- Turns gearhead torque into belt pull in a linear stage, without play.
- Datum: the belt's middle plane on the axis; + points away from the gearhead.
- Belt: AT5, 25 wide, wrapped 180°, 120 mm of travel a turn.
- Flanges: 1 mm discs with a 31.1 bore, against the tooth ends at ±14.
- Bearings: 6005 (25 × 12, ring shoulder 32) from +20.5 to +32.5, which locates the shaft; 6004 (20 × 12, ring shoulder 27) from −29.5 to −17.5, free to float.
- Gearhead shaft: plain, 14 mm, its tip at −21. Its 17 mm neck ends at −51.
- A bought clamp collar, 18 bore and 13 long, closes the joint outside the floating bearing.
- Loads: 10.3 N m peak, 1,637 N from the belt, 1,000 rpm.
- 500 a year.

Play is avoided by leaving out joints: pulley and shaft are one turned piece, with 24 teeth hobbed at 5 mm pitch.

The motor end is bored 14 H7, 24 deep, so the gearhead's shaft reaches in under the floating bearing. The last 13 mm is a sleeve 18 across. Two crossed slits 1.5 wide divide it into four fingers, which the collar closes.

Under the 20 mm seat the wall is only 3 mm, so I use C45. The belt puts 1,637 × 26.5/50 = 868 N on that bearing. With a 6 mm lever and a section modulus of 597 mm³, bending in the hollow seat stays below 9 MPa.

Both seats are ground to k6. The abutments, 25 and 29 across, stay below the rings' shoulders. A circlip groove at +32.5 holds the locating bearing. The 31 mm flange seats have edges that are rolled over the discs.

The part in CadQuery (millimetres):

```python
"""Drive pulley shaft. Pulley and shaft in one piece; its hollow end takes the gearhead's shaft."""

import math
import cadquery as cq

DRILL_POINT = 140
LEAD_IN = 0.5
FLANK = 25
TEETH, PULLEY_D, PULLEY_W, GROOVE_DEPTH, GROOVE_W = 24, 37, 28, 1.3, 2.7
FLANGE_T = 1
FLANGE_SEAT_D = 31
LIP_D, LIP_T = 32.4, 0.5  # the seat's edge, rolled over the flange
HUB_W = 32
LOCATING_BEARING, FLOATING_BEARING = (25, 47, 12, 32), (20, 42, 12, 27)  # 6005 and 6004: bore, outside, width, inner ring
SEAT_FIT = 0.01  # within k6
LOCATING_X = 20.5
FLOATING_X = -29.5
LOCATING_ABUTMENT = 29
FLOATING_ABUTMENT = 25
CLIP_GROOVE_D = 23.9
CLIP_GROOVE_W = 1.3
CLIP_X = LOCATING_X + LOCATING_BEARING[2]
COLLAR_BORE = 18
COLLAR_L = 13
COLLAR_X, SHAFT_END_X = FLOATING_X - 1 - COLLAR_L, CLIP_X + 3
SHAFT_BORE_DEPTH, SHAFT_SLIT = 24, 1.5
GEAR_SHAFT = 14


def turned(profile):
    """A solid of revolution about z, through (radius, z)."""
    return cq.Workplane("XZ").polyline(profile).close().revolve(360, (0, 0, 0), (0, 1, 0))


def point_length(d):
    return d / 2 / math.tan(math.radians(DRILL_POINT / 2))


def tooth_corners(width, depth):
    """A belt tooth or its groove: (along, down from the land)."""
    root = width / 2 + depth * math.tan(math.radians(FLANK))
    return [(-root, 0), (-width / 2, depth), (width / 2, depth), (root, 0)]


def pulley_profile():
    """One end of a pulley's outside, from its teeth to its end face. Rolling turns the seat's edge into a lip of the same volume."""
    seat, lip, face, end = FLANGE_SEAT_D / 2, LIP_D / 2, PULLEY_W / 2 + FLANGE_T, HUB_W / 2
    root = math.sqrt(((end - face) * seat ** 2 - LIP_T * lip ** 2) / (end - face - LIP_T))
    return [(PULLEY_D / 2, PULLEY_W / 2), (seat, PULLEY_W / 2),
            (seat, face), (lip, face), (lip, face + LIP_T), (root, face + LIP_T), (root, end)]


def mirrored(profile):
    return [(r, -z) for r, z in profile]


def shaft_motor_end():
    """From the teeth to the slit end."""
    seat, sleeve, abutment, c = (FLOATING_BEARING[0] + SEAT_FIT) / 2, COLLAR_BORE / 2, FLOATING_ABUTMENT / 2, LEAD_IN
    shoulder, step = FLOATING_X + FLOATING_BEARING[2], COLLAR_X + COLLAR_L
    return mirrored(pulley_profile()) + [(abutment, -HUB_W / 2), (abutment, shoulder), (seat, shoulder), (seat, step + c), (seat - c, step),
                                         (sleeve, step), (sleeve, COLLAR_X + c), (sleeve - c, COLLAR_X)]


def shaft_retainer_end():
    seat, abutment, c = (LOCATING_BEARING[0] + SEAT_FIT) / 2, LOCATING_ABUTMENT / 2, LEAD_IN
    return pulley_profile() + [(abutment, HUB_W / 2), (abutment, LOCATING_X), (seat, LOCATING_X), (seat, SHAFT_END_X - c), (seat - c, SHAFT_END_X)]


shaft = turned([(0, COLLAR_X), *shaft_motor_end()[::-1], *shaft_retainer_end(), (0, SHAFT_END_X)])

# AT5 grooves
groove = (
    cq.Workplane("XY")
    .polyline([(PULLEY_D / 2 + 1 - v, u) for u, v in tooth_corners(GROOVE_W, GROOVE_DEPTH + 1)])
    .close()
    .extrude(PULLEY_W / 2, both=True)
    .val()
)
grooves = cq.Workplane("XY").polarArray(0, 0, 360, TEETH).eachpoint(lambda place: groove.moved(place))
shaft = shaft.cut(grooves)

# bore for the gearhead's shaft, with the pilot drill's point beyond it
bore_r, drill_r = GEAR_SHAFT / 2, (GEAR_SHAFT - 1) / 2
bore_end, drill_end = COLLAR_X + SHAFT_BORE_DEPTH, COLLAR_X + SHAFT_BORE_DEPTH + 0.5
shaft = shaft.cut(turned([
    (0, COLLAR_X), (bore_r + LEAD_IN, COLLAR_X), (bore_r, COLLAR_X + LEAD_IN), (bore_r, bore_end),
    (drill_r, bore_end), (drill_r, drill_end), (0, drill_end + point_length(GEAR_SHAFT - 1)),
]))

# crossed slits in the collar's seat
slits = cq.Workplane("XY", origin=(0, 0, COLLAR_X))
shaft = shaft.cut(slits.rect(COLLAR_BORE + 1, SHAFT_SLIT).extrude(COLLAR_L))
shaft = shaft.cut(slits.rect(SHAFT_SLIT, COLLAR_BORE + 1).extrude(COLLAR_L))

# retaining clip's groove
shaft = shaft.cut(
    cq.Workplane("XY", origin=(0, 0, CLIP_X))
    .circle(LOCATING_ABUTMENT / 2)
    .circle(CLIP_GROOVE_D / 2)
    .extrude(CLIP_GROOVE_W)
)

result = shaft
```
